The ball screw of a motorised leg needs a bearing seat between the motor plate and the barrel. Depths are from the motor plate's face.

- Two angular contact bearings, 20 x 47 x 14, lie at 2 to 30. A cover with a 46.9 mm spigot clamps their outer rings with six M5 screws on a 57 mm circle, which reach 10.5 mm in.
- A shaft seal, 28 x 40 x 7, lies at 41 to 48.
- The barrel, 95 mm square with a 75 mm bore, starts at 40 and must be centred on the screw. Four M8 ties on a 76 mm square pass through to it.
- Four M6 screws at (±38, ±20) hold the motor plate and reach 14.5 mm in.
- A buffer ring, 41.3 x 66.7 mm, is glued on at 48.

Thrust is up to 8.1 kN either way. 180 a year.

Bearings, seal and barrel must share one axis, and the leg should stay light, so this is a milled block of 6061, 95 mm square like the barrel. Outline, bearing seat, seal bore and threads are cut in one set-up, and the spigot for the barrel in a second.

The 47 mm seat is 30 mm deep and ends at a shoulder down to 40 mm. That shoulder takes the leg's pull: 8,100 N over 478 mm² is 17 MPa. The push goes the other way, into the cover and its six screws, at 1.35 kN each. Their threads are 13 mm deep, so all 10.5 mm of each screw holds, 2.1 diameters, because aluminium needs the length. The wall between them and the bearing seat is 2.5 mm.

The 40 mm bore runs on through the spigot and holds the seal at its end. The spigot is 74.85 mm across and 8 mm high. It centres the barrel, and its face carries the buffer.

The part in CadQuery (millimetres):

```python
"""Bearing block. The motor plate's face is at z = 136; the brief's depths run up z from there."""

import cadquery as cq

MILLED_SLIP = 0.15
SQUARE, SQUARE_R, BORE, TIE = 95, 6, 75, 76
BLOCK_Z = 136
BARREL_Z = 176
THRUST_D = 47
THRUST_W = 14
THRUST_Z = 138
THRUST_END = THRUST_Z + 2 * THRUST_W
COVER_PCD = 57
COVER_SCREWS = 6
BLOCK_BORE, BLOCK_SCREWS, SPIGOT_H = 40, (76, 40), 8
THREADS = {3: (0.5, 3.4, 2.5), 4: (0.7, 4.5, 3.3), 5: (0.8, 5.5, 4.2), 6: (1, 6.6, 5), 8: (1.25, 9, 6.8)}
TAPPED = {"block": 17, "cover": 13, "barrel": 24, "piston": 16}  # depth of full thread

block = (
    cq.Workplane("XY", origin=(0, 0, BLOCK_Z))
    .rect(SQUARE, SQUARE)
    .extrude(BARREL_Z - BLOCK_Z)
    .edges("|Z")
    .fillet(SQUARE_R)
    .faces(">Z")
    .workplane()
    .circle((BORE - MILLED_SLIP) / 2)
    .extrude(SPIGOT_H)
    .faces("<Z")
    .workplane()
    .cboreHole(BLOCK_BORE, THRUST_D, THRUST_END - BLOCK_Z)
)
block = block.faces(">Z").edges().chamfer(0.5)
block = block.faces("<Z").edges(cq.selectors.RadiusNthSelector(-1)).chamfer(0.5)

block = (
    block.faces("<Z")
    .workplane(origin=(0, 0, BLOCK_Z))
    .rect(TIE, TIE, forConstruction=True)
    .vertices()
    .hole(THREADS[8][1], BARREL_Z - BLOCK_Z)
)
block = (
    block.faces("<Z")
    .workplane(origin=(0, 0, BLOCK_Z))
    .rect(*BLOCK_SCREWS, forConstruction=True)
    .vertices()
    .cboreHole(THREADS[6][2], 6, TAPPED["block"], TAPPED["block"] + 3)
)
block = (
    block.faces("<Z")
    .workplane(origin=(0, 0, BLOCK_Z))
    .polarArray(COVER_PCD / 2, 0, 360, COVER_SCREWS)
    .cboreHole(THREADS[5][2], 5, TAPPED["cover"], TAPPED["cover"] + 3)
)

result = block
```
